- Carries a rubber roller that presses foam balls against a flywheel, and takes its drive from a toothed belt at one end.
- Datum: the roller's middle; z along the axis, in mm.
- Rubber sleeve: 20 bore, 90 long, centred.
- Bearings: two 6901 (12 bore, 6 wide, inner ring 15.8 across), with inner faces at z = ±66. Their housings end at ±82.
- Belt pulley: 10 bore, belt centred at z = −97, from −86.75 to −114.75 with its hub. It grips by its own set screws.
- Loads: 120 N from a ball at the middle, and 138 N of belt pull with 2.2 N m when the motor stalls.
- Up to 2,500 rpm, in a machine with little mass to spare.
- A single shaft is needed each year.

The three bores give the shaft its steps: 20 mm under the rubber, 12 mm in the bearings and 10 mm in the pulley. Turning makes them true to each other, which matters at 2,500 rpm.

The belt hangs outside its bearing, so that end is critical. With 138 N acting 28 mm from the bearing's middle, the 12 mm journal bends at 23 MPa. The 10 mm step sees 21 MPa, and 11 MPa of torsion. A ball adds only 5 MPa in the thick middle. Aluminium 7075-T6 carries this at a third of steel's weight.

The 20 mm body ends at ±64. Short 14 mm shoulders then reach the bearings at ±66, so they touch the inner rings only. The journals are 12.01 mm for a light press fit and run to ±82.

At the belt end the 10 mm part stops flush with the pulley's hub. The tips are chamfered for assembly. The journal's edge at z = −82 has a 0.5 mm chamfer too, because the belt-end bearing is pressed on over it. The journal is 0.01 mm larger than the ring's bore, so at a sharp edge the ring could start askew and shave the aluminium; the chamfer starts at 11 mm and centres it.

The part in CadQuery (millimetres):

```python
"""Kicker shaft."""

import cadquery as cq

BREAK = 0.5  # lead-in chamfer
TIGHT = 0.01  # a journal in its bearing
BEARINGS = {"6900": (10, 13.8, 22, 6), "6901": (12, 15.8, 24, 6), "6000": (10, 15.1, 26, 8)}  # bore, inner ring, outside, width
PILLOW_W = 16
SHAFT_D = 14
BELT_FACE = 20.5
BELT_HUB = 7.5
GM_SHAFT = 10
YOKE_LEG = (63, 85)
KICKER_BELT_Y = -97
KICKER_CORE = 20
KICKER_Y = sum(YOKE_LEG) / 2

BELT_END = -KICKER_BELT_Y + BELT_FACE / 2 + BELT_HUB
shoulder = KICKER_Y - PILLOW_W / 2

journal, outer = BEARINGS["6901"][0] + TIGHT, shoulder + PILLOW_W

core = cq.Workplane("XY").circle(KICKER_CORE / 2).extrude(shoulder - 2, both=True).edges("%CIRCLE").chamfer(BREAK)
shaft = cq.Workplane("XY").circle(SHAFT_D / 2).extrude(shoulder, both=True)
# the belt-end bearing is pressed on over the edge at -outer
journals = cq.Workplane("XY").circle(journal / 2).extrude(outer, both=True).edges("%CIRCLE").chamfer(BREAK)
belt_end = cq.Workplane("XY").circle(GM_SHAFT / 2).extrude(-BELT_END).faces("<Z").edges().chamfer(BREAK)

result = core.union(shaft).union(journals).union(belt_end)
```
